This part closes the rod end of a 45 mm cylinder: it guides and seals a chromed 25 mm rod against 210 bar, keeps out mud and water jets, and stops the piston with up to 44 kN. From its stop face, where a 31 mm boss on the piston lands, the barrel's end lies 0 to 1.5 mm back, with a 51.45 mm spigot, an O-ring 2 to 4.7 mm from its end and an M54x1.5 thread from 11 to 21 mm; the cap is turned within that range until its port meets a pipe, and must then stay put. The port takes an M8x1 banjo seated 28.5 mm from the axis and 7.5 mm beyond the stop face, and has to feed the space round the boss, while a fork on the rod comes within 31 mm of the stop face; plan for 3,000 a year.

Rod bore, socket and seal grooves must share one axis, so I turn them in one chucking from C45 bar. The outside is painted.

The bore is 25.4 mm, which keeps the rod off the steel; a 10 mm wear band guides it. Next comes a 33 mm groove, 6.5 mm wide, for a lip seal and its backup ring, and a wiper sits outermost against mud.

The port lies over the shallow band groove and leaves 4.5 mm of steel there. Over the seal groove it would leave 2 mm. From the port a 3 mm hole opens in the stop face 17 to 20 mm from the axis, outside the boss's 15.5 mm, so the piston never covers it.

The boss bears on 248 mm²: 44,000 / 248 = 177 MPa. The inner 1.3 mm of that face, 109 mm², is a lip 2 mm thick over the band groove. It takes 109 × 177 = 19,300 N on 176 mm² in shear, or 110 MPa; C45 bar yields in shear at about 175 MPa, so the lip holds.

A radial M4 set screw locks the setting. It sits over the thread relief and so presses on the plain spigot. Two 4 mm holes take a pin spanner. The cap ends 29 mm beyond its stop face, clear of the fork.

The model, in build123d:

```python
"""Head cap. z = 0 is its mouth, and z runs outward along the rod; the stop face lies at z = 21."""

from math import cos, radians, sin
from build123d import *

CAP_D = 60
ROD_D = 25
CAP_THREAD = 54
CAP_CORE = 52.4
CAP_RELIEF = 3
NOSE_D, NOSE_L = 51.5, 8  # sealing spigot at each end of the barrel; its O-ring stays in the cap's bore with the head a turn back
HEAD_L = 50
HEAD_SOCKET, HEAD_PORT, HEAD_FEED_R, GLAND_D, WIPER_MOUTH = 21, 28.5, 18.5, 25.4, 29
ROD_BAND_GROOVE, ROD_SEAL_GROOVE, WIPER_GROOVE = (28, 23, 10), (33, 34.5, 6.5), (33, 43.5, 4)
SPANNER_HOLE = 4
HEAD_SPANNER_R = 23
SPANNER_DEPTH = 5
PIPE_R = 34.5
PIPE_ANGLE = 33
PORT, FINE, PORT_TAP, PORT_SPOT = 8, 1, 8.5, 13
EYE_WASHER_T = 2
EYE_W = 8
PORT_SEAT = PIPE_R - EYE_W / 2 - EYE_WASHER_T
PIPE_X, PIPE_Y = PIPE_R * sin(radians(PIPE_ANGLE)), PIPE_R * cos(radians(PIPE_ANGLE))
PASSAGE_D = 3
HIGH = (Align.CENTER, Align.CENTER, Align.MAX)
Y = Vector(0, 1, 0)
Z = Vector(0, 0, 1)


def facing(origin, way, across=None):
    """A place at origin whose z points that way."""
    return Location(Plane(origin, x_dir=across, z_dir=way))


def turn(*profile, mode=Mode.ADD):
    """Revolves (diameter, z) points about z."""
    with BuildSketch(Plane.XZ) as section:
        Polygon(*[(d / 2, z) for d, z in profile], align=None)
    revolve(section.sketch, Axis.Z, mode=mode)


def solid(*profile, mode=Mode.ADD):
    """The same, closed to the axis."""
    turn((0, profile[0][1]), *profile, (0, profile[-1][1]), mode=mode)


def ring(d0, d1, z, width, mode=Mode.ADD):
    turn((d0, z), (d1, z), (d1, z + width), (d0, z + width), mode=mode)


def groove(sizes, surface):
    root, start, width = sizes
    ring(root, surface, start, width, Mode.SUBTRACT)


def holes(places, way, *steps):
    """Stepped holes, (diameter, depth) a step, in a face that looks that way."""
    with Locations(*[facing(place, way) for place in places]):
        for d, depth in steps:
            Cylinder(d / 2, depth, align=HIGH, mode=Mode.SUBTRACT)


def cap_socket(depth, thread=CAP_THREAD):
    """Thread and sealing bore of a cap, from its mouth."""
    return [(CAP_THREAD + 1, 0), (thread, (CAP_THREAD + 1 - thread) / 2), (thread, depth - NOSE_L), (CAP_CORE, depth - NOSE_L),
            (NOSE_D, depth - NOSE_L + 1.2), (NOSE_D, depth)]


def cap_relief(depth):
    return CAP_THREAD + 0.4, depth - NOSE_L - CAP_RELIEF, CAP_RELIEF


CAP_MOUTH = [(CAP_D - 2.4, 0), (CAP_D, 1.2)]
HEAD_END = [(CAP_D, HEAD_L - 1.5), (CAP_D - 3, HEAD_L)]
PORT_WAY = Vector(PIPE_X, PIPE_Y, 0) / PIPE_R
HEAD_PORT_DEPTH = PORT_SEAT - HEAD_FEED_R
HEAD_SCREW_Z = HEAD_SOCKET - NOSE_L - CAP_RELIEF / 2


def banjo_port(z, depth):
    holes([PORT_WAY * CAP_D / 2 + Z * z], PORT_WAY, (PORT_SPOT, CAP_D / 2 - PORT_SEAT))
    holes([PORT_WAY * PORT_SEAT + Z * z], PORT_WAY, (PORT, PORT_TAP), (PORT - FINE, depth))


with BuildPart() as part:
    solid(*CAP_MOUTH, *HEAD_END)
    lip = sum(WIPER_GROOVE[1:])
    solid(*cap_socket(HEAD_SOCKET), (GLAND_D, HEAD_SOCKET), (GLAND_D, lip), (WIPER_MOUTH, lip), (WIPER_MOUTH, HEAD_L), mode=Mode.SUBTRACT)
    groove(cap_relief(HEAD_SOCKET), NOSE_D + 1)
    for sizes in (ROD_BAND_GROOVE, ROD_SEAL_GROOVE, WIPER_GROOVE):
        groove(sizes, ROD_D)
    banjo_port(HEAD_PORT, HEAD_PORT_DEPTH)
    holes([PORT_WAY * HEAD_FEED_R + Z * HEAD_SOCKET], -Z, (PASSAGE_D, HEAD_PORT - HEAD_SOCKET))
    holes([(0, CAP_D / 2, HEAD_SCREW_Z)], Y, (4, (CAP_D - NOSE_D) / 2))
    holes([(x, 0, HEAD_L) for x in (HEAD_SPANNER_R, -HEAD_SPANNER_R)], Z, (SPANNER_HOLE, SPANNER_DEPTH))

result = part.part
```
